A robot parks itself over a floor dock, and two sprung fingers press up against pads under its nose. This is one pad. Each robot has two, so 100 a year.

Take the underside of the plastic carrier as zero, with up positive. The carrier has an 8.2 mm hole, 12 mm deep from its underside to the top of its collar. The flat area below measures 26 mm in the direction of travel. The pads sit 70 mm apart across it.

On top, an M4 ring terminal and a 12 mm washer make the connection. The pad carries 3 A for about 7.5 hours. The fingers slide on to it from the front or rear each time, so nothing may catch them. Expect floor dirt, splashes and wet tyres nearby. The joint must not loosen as the plastic creeps.

A mushroom shape suits this: a wide face below and a shank up through the carrier. C360 brass conducts 3 A easily and turns quickly from bar. Nickel plating keeps the face from tarnishing in the wet.

The face is 24 mm across, which fits the 26 mm flat and allows for parking error. It is 3 mm thick. Its edge slopes from 24 mm down to a 16 mm flat over 2 mm of height, so rounded fingers ride up from any side, over the 1 mm of upright rim that remains.

The 7.8 mm shank leaves 0.2 mm all round in the hole for adhesive. It ends at 12.5 mm, 0.5 mm above the collar. The screw therefore clamps terminal and washer on brass, and creep in the plastic cannot slacken the contact. The M4 thread is 10 mm deep and stops short of the face, so no water comes up through it.

The model, in OpenSCAD:

```openscad
// Charge contact.

$fn = 96;

LEAD_IN = 0.5;
CONTACT_D = 24;
CONTACT_T = 3;
CONTACT_SHANK = 7.8;
CONTACT_L = 12;

CONTACT_TOP = CONTACT_L + 0.5;  // proud of the block, so that the screw clamps metal on metal
CONTACT = [
    [CONTACT_SHANK / 2 - LEAD_IN, CONTACT_TOP],
    [CONTACT_SHANK / 2, CONTACT_TOP - LEAD_IN],
    [CONTACT_SHANK / 2, 0],
    [CONTACT_D / 2, 0]
];
CONTACT_FACE = [
    [CONTACT_D / 2, -1],
    [CONTACT_D / 2 - 4, -CONTACT_T]
];
CONTACT_THREAD = 10;

eps = 0.01;

module contact() {
    difference() {
        rotate_extrude()
            polygon(concat([[0, CONTACT_TOP]], CONTACT, CONTACT_FACE, [[0, -CONTACT_T]]));
        translate([0, 0, CONTACT_TOP - CONTACT_THREAD])
            cylinder(d = 4, h = CONTACT_THREAD + eps);
    }
}

contact();
```
